- Carries a stapler's driver blade and swings it through the stroke.
- Datum: the 3 mm rear pin it turns on. Distances run forwards, heights from the axis.
- Load: 90 N up at the blade, 68.5 mm out.
- A 3 mm contact pin at 16.8 mm, height 7.3 mm, pushes it down.
- Blade flange and leaf spring, 8.4 mm wide, lie under a seat at 8.2 mm height. Two 3.6 mm rivets with 4.6 mm, 90° heads hold them at 53.2 and 61.2 mm.
- Magazine: 10.8 mm wide, between the arm's sides. It has slots 2 mm wide and 3.15 mm high, centred at 13.2 mm, height -0.75 mm, where the arm must latch for closing, swing 5° at each stroke and click out for loading.
- Frame: 12.8 mm between its bosses.
- A fixed 3 mm pin at 8.5 mm must clear from 6.8° below level to 125° open.
- Lock: with the arm 1° below level, a nose 3 mm wide enters the near side at 33 mm, its underside at -3.6 mm. It holds a surface that lies at -3.0 mm on the level arm; a shelf lies 1.75 mm below the nose's underside.
- 20,000 strokes; 500,000 a year.

The arm must be stiff as a beam and springy at its latch. Hardened C45 does both in one piece: 0.8 mm sheet, pressed, hardened to 44 HRC and blackened.

- **Beam:** an inverted channel, 12.6 mm wide. Two sections are worst, at about 240 MPa: one through the contact pin's holes, and one about 9.2 mm ahead of the pivot, where the walls are 6.3 mm deep. The pivot's reaction is 90 x 51.7 / 16.8 = 277 N, so the stress at the second is 277 x 9.2 / (1.6 x 6.3² / 6) = 241 MPa.
- **Latch:** a slit in each wall frees a finger 14.4 mm long. Its dimple reaches 0.5 mm into the magazine's slot.
- **Roof:** it ends 35 mm out in a round notch of 0.9 mm radius, where the wall is deepest and well ahead of the slits.
- **Pivot end:** rounded, and within the 7 mm that the fixed pin leaves free as the arm opens.
- **Lock:** a window 3.8 x 2.5 mm leaves a bar 1.3 mm deep between nose and shelf.

CAD program (CadQuery, mm):

```python
"""Driver arm, drawn level about the rear pin's axis; forwards is -x.

PIN_Z, REAR_X, LOCK_X and LOCK_Z are places in the stapler: x from the fixed pin, z from the underside of the base.
"""

from math import cos, radians, sin, tan
import cadquery as cq

PIN_HOLE = 3.1
PIN_Z = 17
REAR_X = 8.5
CONTACT = (-16.8, 7.3)  # greased contact pin in the arm
LATCH_SLOT = (-13.2, -0.75, 3.15, 2)  # centre, height, width; the arm's dimple rides in it
ARM_T, ARM_R, ARM_HALF, ARM_TOP = 0.8, 1.2, 6.3, 9
ARM_BEND = ARM_TOP - ARM_T - ARM_R
FINGER_XS, FINGER_ZS, FINGER_SLIT = (-25.8, -11.4), (-3, 0.4), (1.6, 1)  # spring finger in each wall; its slit is wider at the root; its dimple latches the top to the magazine
LATCH, DIMPLE = (LATCH_SLOT[0], sum(FINGER_ZS) / 2), (0.8, 0.6)  # diameter, height
RELIEF_XS, RELIEF_Z, RELIEF_R = (-35, -33), 6, 0.9  # round notch where the roof ends, over the wall's deepest part and well ahead of the slit
ARM_WALL = [(-68.2, ARM_BEND, 0), (-68.2, 2.2, 2), (-40.5, -0.2, 3), (-36.3, -4.2, 1.5), (-30, -4.4, 1.5), (-28, FINGER_ZS[0], 2),
            (FINGER_XS[1], FINGER_ZS[0], 1), (FINGER_XS[1], FINGER_ZS[1], 1), (FINGER_XS[0], FINGER_ZS[1], 0.45),
            (FINGER_XS[0], FINGER_ZS[1] + FINGER_SLIT[0], 1.1), (-10.6, FINGER_ZS[1] + FINGER_SLIT[1], 0.6), (-10, 3, 1.2), (-6.6, 3, 1.5), (-6.6, -1, 3), (-5, -3.3, 1),
            (3.3, -3.3, 3.2), (3.3, 2.1, 3.2), (-7, 8.8, 5), (-18.5, 11.4, 10), (RELIEF_XS[1], 10.5, 2),
            (RELIEF_XS[1], RELIEF_Z, RELIEF_R), (RELIEF_XS[0], RELIEF_Z, RELIEF_R), (RELIEF_XS[0], ARM_BEND, 0)]
ARM_WINDOW = (-46, -38.5, 6)  # from, to, bottom
RIVET_XS = (-61.2, -53.2)
RIVET_HOLE = 3.7
RIVET_HEAD = 4.6
LOCK_X = -24.4
LOCK_Z = 12.1
LOCK_NOSE = (1.3, 3, 0.8)  # underside over the lock button's axis, width, length
LOCK_ANGLE = -1  # the locked arm holds the magazine down, and the blade is still clear of the staples


def turned(point, angle):
    """A point (x, z) after its piece has swung nose-up by angle."""
    (x, z), a = point, radians(angle)
    return x * cos(a) + z * sin(a), z * cos(a) - x * sin(a)


LOCK_SEAT = turned((LOCK_X - REAR_X, LOCK_Z + LOCK_NOSE[0] - PIN_Z), -LOCK_ANGLE)
LOCK_WINDOW = ((LOCK_SEAT[0] - 1.8, LOCK_SEAT[0] + 2), (LOCK_SEAT[1], LOCK_SEAT[1] + 2.5))  # its top stays off the nose's ramp: the shelf takes a squeeze


def outline(sketch, corners):
    """Sketches a closed outline with rounded corners."""
    points = [cq.Vector(u, v, 0) for u, v, _ in corners]
    arcs = []
    for i, (p, (_, _, radius)) in enumerate(zip(points, corners)):
        before = (points[i - 1] - p).normalized()
        after = (points[(i + 1) % len(points)] - p).normalized()
        half_angle = before.getAngle(after) / 2
        setback = radius / tan(half_angle)
        middle = p + (before + after).normalized() * (radius / sin(half_angle) - radius)
        arcs.append((p + before * setback, middle, p + after * setback, radius))

    here = arcs[0][2]
    sketch = sketch.moveTo(here.x, here.y)
    for start, middle, end, radius in arcs[1:] + arcs[:1]:
        if (start - here).Length > 1e-6:
            sketch = sketch.lineTo(start.x, start.y)
        if radius:
            sketch = sketch.threePointArc((middle.x, middle.y), (end.x, end.y))
        here = end
    return sketch.close()


def rounded_box(us, vs, radius=0.4):
    """The corners of a punched window."""
    return [(us[i], vs[j], radius) for i, j in ((0, 0), (1, 0), (1, 1), (0, 1))]


def channel(wall, half, t, r, web_z):
    """A web at web_z (its outer face) with two walls; the wall's first and last corners end the bend."""
    (x0, bend, _), (x1, _, _) = wall[0], wall[-1]
    web = [(-half, bend, 0), (-half, web_z, t + r), (half, web_z, t + r), (half, bend, 0),
           (half - t, bend, 0), (half - t, web_z - t, r), (t - half, web_z - t, r), (t - half, bend, 0)]
    part = outline(cq.Workplane("YZ", origin=(x0, 0, 0)), web).extrude(x1 - x0)
    for y in (t - half, half):
        part = part.union(outline(cq.Workplane("XZ", origin=(0, y, 0)), wall).extrude(t))
    return part


flat, (x0, x1, bottom) = ARM_HALF - ARM_T - ARM_R, ARM_WINDOW
arm = channel(ARM_WALL, ARM_HALF, ARM_T, ARM_R, ARM_TOP)
arm = arm.cut(
    cq.Workplane("XY", origin=(0, 0, bottom))
    .pushPoints([((x0 + x1) / 2, side * (flat + ARM_HALF) / 2) for side in (-1, 1)])
    .rect(x1 - x0, ARM_HALF - flat)
    .extrude(ARM_TOP - bottom)
)
arm = arm.cut(
    cq.Workplane("XZ").pushPoints([(0, 0), CONTACT]).circle(PIN_HOLE / 2).extrude(ARM_HALF, both=True)
)
arm = arm.cut(outline(cq.Workplane("XZ"), rounded_box(*LOCK_WINDOW)).extrude(ARM_HALF, both=True))

diameter, height = DIMPLE
for side in (-1, 1):
    raised, hollow = [
        cq.Solid.makeCone(diameter / 2 + height, diameter / 2, height,
                          cq.Vector(LATCH[0], side * y, LATCH[1]), cq.Vector(0, -side, 0))
        for y in (ARM_HALF - ARM_T, ARM_HALF)
    ]
    arm = arm.union(cq.Workplane(obj=raised)).cut(cq.Workplane(obj=hollow))

arm = (
    arm.copyWorkplane(cq.Workplane("XY", origin=(0, 0, ARM_TOP)))
    .pushPoints([(x, 0) for x in RIVET_XS])
    .cskHole(RIVET_HOLE, RIVET_HEAD, 90)
)

result = arm
```
